Four of these sit on each press gripper, 400 a year. Each joins a level 20 mm rod to an upright 18 mm stem or locating pin, whose axis passes 24 beside the rod's. Setters slide it along the rod to suit a new panel, then fix it with a hex key from above. A pin has a collar against the top and one against the bottom, 15 above and below the rod's axis. A stem has a collar against the bottom only, as the elbow on its upper end is narrower than the bore, and its suction cup pulls it down with up to 24 N. In the hardest stop a panel pushes a pin with about 166 N, 113 below the rod, trying to turn the holder round the rod. Rod and stem are anodised aluminium, often oily. Along the rod there is room for 50.

The push asks 166 x 0.113 = 19 N m round a smooth, oily rod. A set screw alone would dent the rod and still might slip, so the rod's side is slit and clamped. One M6 screw across a 2 mm slit should hold about 50 N m, which is to be tested.

The body is milled from 6061-T6, 67 x 30 x 30. Both bores are reamed 0.05 over size, so the holder slides by hand but sits without rattle. Between rod and stem remains a 5 wall. The clamping lug is 14 wide beside the rod, enough for the sunk screw head.

The stem needs less grip. Collars stop a pin both ways, but only the set screw keeps a stem from being drawn down, by about 25 N with its own weight. An M6 set screw through the 10 thick end, tightened to 3 N m, presses with about 3 / (0.2 x 0.006) = 2,500 N. At a friction of 0.1 on both sides of the stem that holds 500 N, which is enough.

The part in CadQuery (millimetres):

```python
"""Holder. A cross clamp, built about its rod. The screw across its slit grips the rod against 50 N m."""

import cadquery as cq

CLEARANCE = {4: 4.5, 5: 5.5, 6: 6.6, 8: 9, 10: 11, 12: 13.5}
COUNTERBORE = {5: (10, 5.5), 6: (11, 6.5), 8: (15, 9), 10: (18, 11)}  # for ISO 4762
LEAD = 0.5  # lead-in chamfer
ROD = 20
HOLDER_X = (-24, 43)
HOLDER = (30, 30)
HOLDER_OFFSET = 24
HOLDER_SLIT, HOLDER_SCREW_X = 2, -16.5
STEM = 18

ROD_BORE, STEM_BORE = ROD + 0.05, STEM + 0.05

wide, high = HOLDER
slit = cq.Workplane("XY").box(-HOLDER_X[0], wide, HOLDER_SLIT).translate((HOLDER_X[0] / 2, 0, 0))
holder = (
    cq.Workplane("XY")
    .box(HOLDER_X[1] - HOLDER_X[0], wide, high)
    .translate((sum(HOLDER_X) / 2, 0, 0))
    .edges("|Z")
    .fillet(4)
    .faces("<Y")
    .workplane(origin=(0, 0, 0))
    .cskHole(ROD_BORE, ROD_BORE + 2 * LEAD, 90)
    .faces(">Z")
    .workplane(origin=(HOLDER_OFFSET, 0, 0))
    .cskHole(STEM_BORE, STEM_BORE + 2 * LEAD, 90)
    .faces(">X")
    .workplane(origin=(0, 0, 0))
    .hole(6, 14)
    .faces(">Z")
    .workplane(origin=(HOLDER_SCREW_X, 0, 0))
    .cboreHole(CLEARANCE[6], *COUNTERBORE[6], high / 2)
    .faces(">Z")
    .workplane(origin=(HOLDER_SCREW_X, 0, 0))
    .hole(6)
    .cut(slit)
)

result = holder
```
